This is the body of an arcade joystick, fixed under a 65 mm wide steel plate by four M4 countersunk screws on a 50 mm square, with lock nuts 7 mm across flats. It carries a 15 mm ball joint, centred on the axis 3 mm below the body's top, on an 8 mm shaft that leans up to 14.5 degrees, and a 17 mm spring-loaded ring rocks against a downward face 7 mm below the joint's centre. Four switches, 10.3 mm thick, lie against its underside, 13 mm below the top; each has two 3.1 mm holes, the first switch's at (29.3, 15.4) and (7.1, 25.7) from the axis and the rest at quarter turns, and a steel plate below them is screwed on at four points 27.5 mm out on the x and y axes. The joint takes 300 N down or 298 N sideways and the lower plate 198 N sideways; we need 60,000 a year, for indoor use.

Everything mates along the shaft's axis, so the base is one PA6 moulding drawn that way, a tray with 2 mm walls. The cup in the middle has a spherical seat for the 300 N, about 5.6 MPa over its 54 mm² of projected area. Above the seat a short cone leads to an upright wall, 0.1 mm clear of the ball, which takes the sideways push. Eight ribs, 1.3 mm thick, tie the cup to the walls and corner bosses.

The nuts sit in hexagonal pockets open at the underside, under 2.5 mm roofs, and the switches close them in. Pegs of 3 mm locate the switches. Four 6.8 mm posts, as long as the switches are thick, hold the lower plate. With 198 N shared equally, each bends at 49.5 x 10.3 / 30.5 = 17 MPa. The ring rocks in a recess of 12 mm radius, and the throat above it flares to clear the leaning shaft.

The part in FreeCAD (millimetres):

```python
"""Base. A ribbed tray: the pivot's cup in the middle, nuts in the corners, posts and switch pegs below.

The solid's z = 0 is the underside, where the switches lie, and its top is at z = 13.
The constants from PLATE_TOP to THROAT_Z are heights above the shaft's lower end.
"""

import FreeCAD as App
import Part
from FreeCAD import Vector
from math import cos, radians, sin, sqrt, tan

DRAFT = 0.5
SHEET = 1.52                # 16 gauge
SCREW_PITCH = 50
PLATE_SINK_HOLE = 6.2
BASE_W, BASE_H, BASE_R, WALL = 62, 13, 6, 2
POST_AT, POST_D = 27.5, 6.8
PILOT_D = 2.2
PEG_D, PEG_H = 3, 4
NUT_AF, NUT_ROOF, NUT_BOSS_D, BOLT_HOLE = 7.2, 2.5, 10.6, 4.5       # pockets for ISO 10511 M4 lock nuts
RIBS, RIB_T, RIB_DROP = 8, 1.3, 1.2
CUP_R, CUP_RIM = 9.5, 2.5   # outer radius; rim above the pivot's centre
CUP_PLAY, CUP_CONE = 0.1, 20        # the ball seat runs out in a cone to an upright wall
THROAT_R, THROAT_FLARE, RECESS_R = 5.7, 0.5, 12
SWITCH_T = 10.3
SWITCH_AT = (18.2, 20.5)
SWITCH_HOLES = [(11.1, -5.15), (-11.1, 5.15)]
PIVOT_R = 7.5
PIVOT_DEPTH = 4.5
SEAT_DROP = 7
PLATE_TOP = 35.5
BASE_TOP = PLATE_TOP - SHEET
BASE_Z = BASE_TOP - BASE_H
PIVOT_Z = PLATE_TOP - PIVOT_DEPTH
SEAT_Z = PIVOT_Z - SEAT_DROP
THROAT_Z = PIVOT_Z - sqrt(PIVOT_R**2 - THROAT_R**2)
QUARTERS = [0, 90, 180, 270]
CORNERS = [Vector(x * SCREW_PITCH / 2, y * SCREW_PITCH / 2, 0) for x in (-1, 1) for y in (-1, 1)]
POSTS = [Vector(POST_AT, 0, 0), Vector(0, POST_AT, 0), Vector(-POST_AT, 0, 0), Vector(0, -POST_AT, 0)]
UP, DOWN = Vector(0, 0, 1), Vector(0, 0, -1)
AXIS = Vector(0, 0, 0), UP          # the upright axis


def slope(height, angle=DRAFT):
    return height * tan(radians(angle))


def four_corners(points):
    """Closed wire with arcs through the points of one corner, repeated at each quarter turn."""
    edges = []
    for a in QUARTERS:
        p = [App.Rotation(UP, a).multVec(q) for q in points]
        edges += [Part.Arc(*p[i:i + 3]).toShape() for i in range(0, len(p) - 1, 2)]
        edges.append(Part.makeLine(p[-1], App.Rotation(UP, a + 90).multVec(points[0])))
    return Part.Wire(edges)


def rounded_square(width, radius, z):
    c = width / 2 - radius
    return four_corners([
        Vector(c + radius, c, z),
        Vector(c + radius * sqrt(0.5), c + radius * sqrt(0.5), z),
        Vector(c, c + radius, z),
    ])


def tray_outline(inset, z):
    """Square with rounded notches for the nut bosses, drawn in by inset."""
    half, boss_r, fillet = BASE_W / 2 - WALL, NUT_BOSS_D / 2, WALL / 3
    boss = Vector(SCREW_PITCH / 2, SCREW_PITCH / 2, z)
    x = half - fillet
    c = Vector(x, boss.y - sqrt((boss_r + fillet)**2 - (x - boss.x)**2), z)
    to_wall = Vector(1, 0, 0)
    to_boss = (boss - c).normalize()
    between = (to_wall + to_boss).normalize()
    side = [c + d * (fillet - inset) for d in (to_wall, between, to_boss)]
    middle = boss - Vector(1, 1, 0).normalize() * (boss_r + inset)
    return four_corners(side + [middle] + [Vector(p.y, p.x, p.z) for p in reversed(side)])


def hexagon(across_flats, z):
    r = across_flats / 2 / cos(radians(30))
    return Part.makePolygon([
        Vector(r * cos(radians(a)), r * sin(radians(a)), z) for a in (0, 60, 120, 180, 240, 300, 0)
    ])


def edges_at(shape, z):
    return [e for e in shape.Edges if all(abs(v.Z - z) < 1e-4 for v in e.Vertexes)]


centre, rim = PIVOT_Z - BASE_Z, PIVOT_Z - BASE_Z + CUP_RIM
seat, throat = SEAT_Z - BASE_Z, THROAT_Z - BASE_Z

base = Part.makeLoft([
    rounded_square(BASE_W, BASE_R, 0),
    rounded_square(BASE_W + 2 * slope(BASE_H), BASE_R + slope(BASE_H), BASE_H),
], True, True)
tray = Part.makeLoft([tray_outline(slope(BASE_H - WALL), WALL), tray_outline(0, BASE_H)], True, True)
base = base.cut(tray)
base = base.makeFillet(WALL / 4, edges_at(base, WALL))

# Ribs from the cup to the walls and the corner bosses
rib_l = BASE_W / 2 - WALL / 4 - PIVOT_R
rib_top = rim - RIB_DROP
rib_foot_y, rib_top_y = RIB_T / 2, RIB_T / 2 - slope(rib_top - WALL)
rib = Part.Face(Part.makePolygon([
    Vector(PIVOT_R, -rib_foot_y, WALL), Vector(PIVOT_R, rib_foot_y, WALL),
    Vector(PIVOT_R, rib_top_y, rib_top), Vector(PIVOT_R, -rib_top_y, rib_top),
    Vector(PIVOT_R, -rib_foot_y, WALL),
])).extrude(Vector(rib_l, 0, 0))
base = base.fuse([rib.rotated(*AXIS, i * 360 / RIBS) for i in range(RIBS)])

# Cup on its raised deck
deck = seat + WALL
cup = Part.makeCone(RECESS_R + WALL, RECESS_R + WALL - slope(deck, 2), deck).fuse(
    Part.makeCone(CUP_R + slope(rim - deck, 2), CUP_R, rim - deck, Vector(0, 0, deck))
)
cup = cup.makeFillet(WALL / 2, edges_at(cup, deck))
base = base.fuse(cup)

# The ball seat takes the push down, the upright wall the push sideways
seat_end = Vector(PIVOT_R * cos(radians(CUP_CONE)), 0, centre - PIVOT_R * sin(radians(CUP_CONE)))
seat_mid = Vector(PIVOT_R * cos(radians(30)), 0, centre - PIVOT_R * sin(radians(30)))
wall_r = PIVOT_R + CUP_PLAY
wall_z = seat_end.z + (wall_r - seat_end.x) / tan(radians(CUP_CONE))
seat_start = Vector(THROAT_R, 0, throat)
ball_seat = Part.Wire([
    Part.makeLine(Vector(0, 0, throat), seat_start),
    Part.Arc(seat_start, seat_mid, seat_end).toShape(),
    *Part.makePolygon([
        seat_end, Vector(wall_r, 0, wall_z), Vector(wall_r + slope(rim - wall_z), 0, rim),
        Vector(0, 0, rim), Vector(0, 0, throat),
    ]).Edges,
])
base = base.cut(Part.Face(ball_seat).revolve(*AXIS, 360))

# Recess in which the spring seat rocks, and the shaft's throat
recess = Part.makeCone(RECESS_R, RECESS_R - slope(seat, 2), seat)
recess = recess.makeFillet(WALL / 4, edges_at(recess, seat))
recess = recess.fuse(Part.makeCone(THROAT_R + THROAT_FLARE, THROAT_R, throat - seat, Vector(0, 0, seat)))
base = base.cut(recess)

# Nut pockets and screw holes
pocket_h = BASE_H - NUT_ROOF
pocket = Part.makeLoft([hexagon(NUT_AF + 2 * slope(pocket_h), 0), hexagon(NUT_AF, pocket_h)], True, True)
base = base.cut([pocket.translated(p) for p in CORNERS])
hole = Part.makeCylinder(BOLT_HOLE / 2, BASE_H)
sink = Part.makeCone(PLATE_SINK_HOLE / 2, 0, PLATE_SINK_HOLE / 2, Vector(0, 0, BASE_H), DOWN)
screw_hole = hole.fuse(sink)
base = base.cut([screw_hole.translated(p) for p in CORNERS])

# Posts for the guide plate and pegs for the switches
posts = [Part.makeCone(POST_D / 2, POST_D / 2 - slope(SWITCH_T), SWITCH_T, p, DOWN) for p in POSTS]
pilots = [Part.makeCone(PILOT_D / 2, PILOT_D / 2 + slope(SWITCH_T), SWITCH_T, p, DOWN) for p in POSTS]
peg = Part.makeCone(PEG_D / 2 - slope(PEG_H), PEG_D / 2, PEG_H, Vector(0, 0, -PEG_H))
pegs = [
    peg.translated(Vector(SWITCH_AT[0] + x, SWITCH_AT[1] + y, 0)).rotated(*AXIS, a)
    for a in QUARTERS for x, y in SWITCH_HOLES
]
base = base.fuse(posts).cut(pilots).fuse(pegs)

result = base.removeSplitter()
Part.show(result)
```
